Servo motor shaft. Sizes in mm; z runs rearward from the motor's mounting face.
- Customer's end: 14 k6, plain, z −30 to 0, M5 centre hole to DIN 332 D. Belt pull 200 N at z −15.
- Front bearing, bore 15, z 4 to 13, with a DIN 471 15 × 1 circlip ahead of it.
- Spacer, bore 15.1, z 13 to 33.8.
- Brake hub, bore 15.5, z 33.8 to 42.6, slot for a 4 × 4 × 8 key; 2.2 N m. It goes on from the front.
- Rotor core and its end rings, bore 16, z 44 to 100; an inward tab, 2.96 wide, reaches to 7.15 from the axis. 4 N m peak. They go on from the rear.
- Rear bearing, bore 10, z 105.6 to 113.6.
- Resolver rotor, bore 9.52, z 117.5 to 132.5, on a tolerance ring for an 8.5 seat, 8 long.
- 10,000 a year.

The parts go on from both ends, so the diameters step up to one 18 mm collar at z 42.6 to 44. The hub stops on its front and the rotor's first ring on its back. Every part passes freely over the smaller seats before its own.

Strength doesn't decide the sizes. At the front bearing's centre the belt pull bends the shaft by 200 × 23.5 = 4700 N mm, or 14 MPa on 15 mm; 4 N m twists the 14 mm end at 7 MPa. C45 is ample. It is turned from bar, and its seats are ground, because k6 and the press fits are closer than turning holds well. At their shoulders, the seats of hub, core and rear bearing each end in an undercut 1 mm wide and 0.2 mm deep. In a plain corner a grinding wheel leaves a radius. The hub would ride up on it, and the front circlip has only 0.1 mm to spare. The M5 centre hole follows DIN 332 D: its mouth is 8.1 mm wide, and a 5.3 mm recess, down to 4 mm from the face, keeps the centre off the thread. A 7.5 mm mouth would leave the centre a cone 1.9 mm deep instead of 2.4.

The bearing seats are 0.006 mm over size, the hub's 0.015 and the core's 0.03. The core's keyway is only 1 mm deep, as it just sets the angle, and it is open at the rear so that the tabs slide in. The hub's keyway is 2.5 mm deep and closed. Behind the core the shaft drops to 12.6 mm, a shoulder for the rear bearing.

The model, in FreeCAD:

```python
"""Shaft."""

import math
import FreeCAD as App
import Part
from FreeCAD import Vector

LEAD_IN = 0.4
BREAK = 0.2
FRONT_BEARING, FRONT_BEARING_Z = (15, 32, 9, 20.4), 4
REAR_BEARING, REAR_BEARING_Z = (10, 26, 8, 15.1), 105.6
REAR_BEARING_END = REAR_BEARING_Z + REAR_BEARING[2]
SHAFT_CLIP = dict(groove=14.3, t=1, lug=3.6, back=2.2)  # DIN 471 15 x 1
CLIP_PLAY = 0.1
STACK_Z = 47
CORE_BORE = 16
CORE_FIT = 0.03
PRESS_FIT = 0.02
ROTOR_SHEET = 0.5
PACK_SHEETS = 50
PACK = ROTOR_SHEET * PACK_SHEETS
CORE_KEYWAY_W = 3
CORE_KEYWAY_FLOOR = 7
BALANCE_T = 3
SHAFT_D, SHAFT_OUT, SHAFT_CHAMFER, SEAT_FIT = 14, 30, 0.7, 0.006
CENTRE_D, CENTRE_THREAD, CENTRE_THREAD_L, CENTRE_DRILL, CENTRE_DRILL_L = 8.1, 5, 12.5, 4.2, 17
CENTRE_RECESS_D, CENTRE_RECESS_L = 5.3, 4  # keeps the centre off the thread
SEAT_UNDERCUT_W, SEAT_UNDERCUT_DEPTH = 1, 0.2  # the grinding wheel runs out here
COLLAR_D, COLLAR_Z, SHOULDER_D, TAIL_CENTRE_D = 18, 42.6, 12.6, 3
CORE_SEAT = (STACK_Z - BALANCE_T, STACK_Z + 2 * PACK + BALANCE_T + 0.5)
TAIL_D, TAIL_Z, RING_SEAT_D, RING_SEAT_Z, SHAFT_END = 9.5, REAR_BEARING_END - 0.2, 8.52, 124, 132.5
KEY_W = 4
KEY_L = 8
KEY_Z = 38.2
KEYWAY_DEPTH = 2.5
BRAKE_HUB_Z = 33.8
BRAKE_HUB_BORE = 15.5
HUB_FIT = 0.015


def lean(height, degrees):
    return height * math.tan(math.radians(degrees))


def half_section(points):
    """The outline (radius, z) of a round feature."""
    corners = [Vector(r, 0, z) for r, z in points]
    return Part.Face(Part.makePolygon(corners + corners[:1]))


def turned(section):
    return section.revolve(Vector(0, 0, 0), Vector(0, 0, 1), 360)


def ring_section(bore, outside, start, end):
    a, b = bore / 2, outside / 2
    return half_section([(a, start), (b, start), (b, end), (a, end)])


def tapped_hole(thread, drill, thread_depth, drill_depth):
    """What tap and drill take away, from z = 0 downward."""
    return turned(half_section([(0, 0), (thread / 2, 0), (thread / 2, -thread_depth), (drill / 2, -thread_depth), (drill / 2, -drill_depth), (0, -drill_depth - lean(drill / 2, 20))]))


def undercut(d, shoulder, way):
    """The end of a ground seat, from its last full diameter to the foot of its shoulder."""
    start, root = shoulder + way * SEAT_UNDERCUT_W, d / 2 - SEAT_UNDERCUT_DEPTH
    return [(d / 2, start), (root, start), (root, shoulder)]


def keyway(width, floor, start, end):
    """A round-ended slot along the shaft, from its floor outward."""
    r = width / 2
    a, b = Vector(-r, floor, start + r), Vector(r, floor, start + r)
    c, d = Vector(r, floor, end - r), Vector(-r, floor, end - r)
    edges = [
        Part.Arc(a, Vector(0, floor, start), b).toShape(),
        Part.LineSegment(b, c).toShape(),
        Part.Arc(c, Vector(0, floor, end), d).toShape(),
        Part.LineSegment(d, a).toShape(),
    ]
    return Part.Face(Part.Wire(edges)).extrude(Vector(0, KEY_W, 0))


CLIP_GROOVE_Z = FRONT_BEARING_Z - SHAFT_CLIP["t"] - CLIP_PLAY
FRONT_SEAT_D, REAR_SEAT_D, CORE_SEAT_D, HUB_SEAT_D = FRONT_BEARING[0] + SEAT_FIT, REAR_BEARING[0] + SEAT_FIT, CORE_BORE + CORE_FIT, BRAKE_HUB_BORE + HUB_FIT
DRIVE_END_D = SHAFT_D + SEAT_FIT  # the middle of k6
SHAFT_FRONT = [(SHAFT_D / 2 - SHAFT_CHAMFER, -SHAFT_OUT), (DRIVE_END_D / 2, SHAFT_CHAMFER - SHAFT_OUT), (DRIVE_END_D / 2, 0), (FRONT_SEAT_D / 2, LEAD_IN), (FRONT_SEAT_D / 2, BRAKE_HUB_Z),
               (HUB_SEAT_D / 2, BRAKE_HUB_Z + 2 * LEAD_IN), *undercut(HUB_SEAT_D, COLLAR_Z, -1), (COLLAR_D / 2 - BREAK, COLLAR_Z), (COLLAR_D / 2, COLLAR_Z + BREAK)]
SHAFT_REAR = [(RING_SEAT_D / 2 - LEAD_IN, SHAFT_END), (RING_SEAT_D / 2, SHAFT_END - LEAD_IN), (RING_SEAT_D / 2, RING_SEAT_Z), (TAIL_D / 2 - BREAK, RING_SEAT_Z), (TAIL_D / 2, RING_SEAT_Z - BREAK), (TAIL_D / 2, TAIL_Z),
              (REAR_SEAT_D / 2, TAIL_Z - 2 * LEAD_IN), *undercut(REAR_SEAT_D, REAR_BEARING_Z, 1), (SHOULDER_D / 2, REAR_BEARING_Z), (SHOULDER_D / 2, CORE_SEAT[1]), (CORE_SEAT_D / 2 - BREAK, CORE_SEAT[1]),
              (CORE_SEAT_D / 2, CORE_SEAT[1] - 0.5), *undercut(CORE_SEAT_D, CORE_SEAT[0], 1), (COLLAR_D / 2, CORE_SEAT[0])]
KEYWAY_W, KEYWAY_FLOOR = KEY_W - PRESS_FIT, BRAKE_HUB_BORE / 2 - KEYWAY_DEPTH  # 4 P9, in shaft and hub
CORE_KEYWAY = (STACK_Z - CORE_KEYWAY_W / 2, CORE_SEAT[1] + CORE_KEYWAY_W)  # open at the rear

shaft = turned(half_section([(0, -SHAFT_OUT), *SHAFT_FRONT, *SHAFT_REAR[::-1], (0, SHAFT_END)]))
shaft = shaft.cut(turned(ring_section(SHAFT_CLIP["groove"], COLLAR_D, CLIP_GROOVE_Z, FRONT_BEARING_Z)))

front = Vector(0, 0, -SHAFT_OUT)
thread_hole = tapped_hole(CENTRE_THREAD, CENTRE_DRILL, CENTRE_THREAD_L, CENTRE_DRILL_L)
thread_hole.Placement = App.Placement(front, App.Rotation(Vector(1, 0, 0), 180))
shaft = shaft.cut(thread_hole)
shaft = shaft.cut(Part.makeCylinder(CENTRE_RECESS_D / 2, CENTRE_RECESS_L, front))
shaft = shaft.cut(Part.makeCone(CENTRE_D / 2, 0, lean(CENTRE_D / 2, 60), front))

tail_centre_l = lean(TAIL_CENTRE_D / 2, 60)
shaft = shaft.cut(Part.makeCone(0, TAIL_CENTRE_D / 2, tail_centre_l, Vector(0, 0, SHAFT_END - tail_centre_l)))

shaft = shaft.cut(keyway(KEYWAY_W, KEYWAY_FLOOR, KEY_Z - KEY_L / 2, KEY_Z + KEY_L / 2))
shaft = shaft.cut(keyway(CORE_KEYWAY_W, CORE_KEYWAY_FLOOR, *CORE_KEYWAY))

result = shaft.removeSplitter()
Part.show(result)
```
